- A swinging arm that holds a balancing weight out from a robot's shoulder.
- Datum: the shoulder axis.
- Hub: a 25.4 mm flange with a 12.6 mm pilot 3 mm high, and eight 6-32 threads, 3.5 mm deep, evenly spaced on a 19.56 mm circle. The arm is screwed to the four at 45 degrees to it. The screws are 9.5 mm long.
- At 76.2 mm: two 47 g knobs, one on each face, on one M4 stud. Their bases are 15 mm across.
- At 19.05, 38.1 and 57.15 mm: decorative studs on M3 threads.
- Loads: 0.67 N m at motor stall; 16 N sideways at the knobs if the robot lands on them.
- Indoor use. Yearly need: two.

The weight belongs at the end, so the arm itself should be light but must not bend in a fall. It is a flat plate of 6061-T6, with holes and outline milled in one set-up.

At 6 mm thick, the 9.5 mm screws fill the hub's 3.5 mm of thread exactly. Landing on the knobs gives 16 N x 76.2 mm = 1.2 N m at the weakest section, across the middle of the central bore. There 12.7 mm of width remains, so the stress is about 16 MPa, which leaves a wide margin for the shock of a fall.

The root is 25.4 mm wide to cover the flange, with 3.5 mm corners cut off. From there the sides taper to a 6.5 mm radius round the stud, so the tip disappears under the 15 mm knob bases. A 12.7 mm bore takes the hub's pilot.

The model, in build123d:

```python
"""Arm. A square root on the hub pattern, its corners cut off, that tapers to the knobs."""

from math import asin, cos, radians, sin, tan
from build123d import *

PITCH = 19.05  # from each hole on the arm's middle line to the next
HUB_BORE = 12.7
HUB_R = 19.56 / 2  # the circle of the hub's screws
SCREW_HOLE = 3.6
M3_HOLE = 3.4
M4_HOLE = 4.3
ARM_T, ARM_ROOT, ARM_CORNER, ARM_TIP_R = 6, 25.4, 3.5, 6.5
REACH = 4 * PITCH
SPIKES = [PITCH, 2 * PITCH, 3 * PITCH]


def hub_holes(count=8, start=0):
    return [(HUB_R * cos(radians(start + k * 360 / count)), HUB_R * sin(radians(start + k * 360 / count))) for k in range(count)]


half = ARM_ROOT / 2
taper = asin((half - ARM_TIP_R) / REACH)
tip = (REACH + ARM_TIP_R * sin(taper), ARM_TIP_R * cos(taper))
bend = tip[0] - (half - tip[1]) / tan(taper)
with BuildPart() as arm:
    with BuildSketch() as outline:
        with BuildLine():
            Polyline(tip, (bend, half), (-half, half), (-half, -half), (bend, -half), (tip[0], -tip[1]))
            ThreePointArc((tip[0], -tip[1]), (REACH + ARM_TIP_R, 0), tip)
        make_face()
        chamfer(outline.vertices().group_by(Axis.X)[0], ARM_CORNER)
    extrude(amount=ARM_T)
    Hole(HUB_BORE / 2)
    with Locations(*hub_holes(4, 45)):
        Hole(SCREW_HOLE / 2)
    with Locations(*[(x, 0) for x in SPIKES]):
        Hole(M3_HOLE / 2)
    with Locations((REACH, 0)):
        Hole(M4_HOLE / 2)

result = arm.part
```
